- Presses a thermal fuse onto a hot aluminium plate, so that it reads the plate's temperature.
- Fuse: a ceramic cylinder 6 mm in diameter and 36 long, lying flat on the plate.
- Fixing: one M4 stud standing square to the plate, 12 mm high. The fuse's axis runs 18 mm from the stud's axis.
- Above the clip, the stud carries a 16 mm washer, two disc springs giving 180 N, and a lock nut.
- The fuse opens at 320 °C; the plate may get hotter than that once, in a fault.
- The fuse must go in and out with its leads attached, and must not be crushed.
- Free room: 35 mm round the stud in every direction.
- Yearly need: 600.

A ceramic body wants a light, springy hold, not a hard clamp. The clip is a strip of 0.5 mm stainless 304, which stands the heat. It is laser cut, then its vee is formed over a mandrel.

The vee's two 45° flanks touch the fuse along two lines and centre it 18 mm from the stud. It is formed 0.3 mm too low to sit freely, so tightening the nut springs it down onto the fuse. The far toe stays about 1 mm off the plate, so the force goes into the fuse and not into the plate.

The strip is 16 mm wide, as wide as the washer, and holds the middle of the 36 mm body. Both ends and their leads stay free. A 9 mm tail behind the 4.5 mm hole gives the washer a full seat.

The model, in build123d:

```python
"""Fuse clip."""

import math
from build123d import *

CLEAR = {4: 4.5, 5: 5.5, 6: 6.6}
CLIP_T, CLIP_TAIL, CLIP_REACH, CLIP_GRIP, CLIP_TOE = 0.5, 9, 18, 0.3, 1
FUSE_D = 6
FUSE_CLIP_L = 16
d = FUSE_D
length = FUSE_CLIP_L
hole_ys = [0]

foot = CLIP_T / 2
ridge = d / 2 + (d / 2 + foot) * math.sqrt(2) - CLIP_GRIP
with BuildPart() as clip:
    with BuildSketch(Plane.XZ):
        with BuildLine():
            FilletPolyline((-CLIP_TAIL, foot), (CLIP_REACH - ridge + foot, foot), (CLIP_REACH, ridge), (CLIP_REACH + ridge - CLIP_TOE, CLIP_TOE), radius=2 * CLIP_T + foot)
        trace(line_width=CLIP_T)
    extrude(amount=length / 2, both=True)
    with Locations(*[(0, y) for y in hole_ys]):
        Hole(CLEAR[4] / 2)

result = clip.part
```
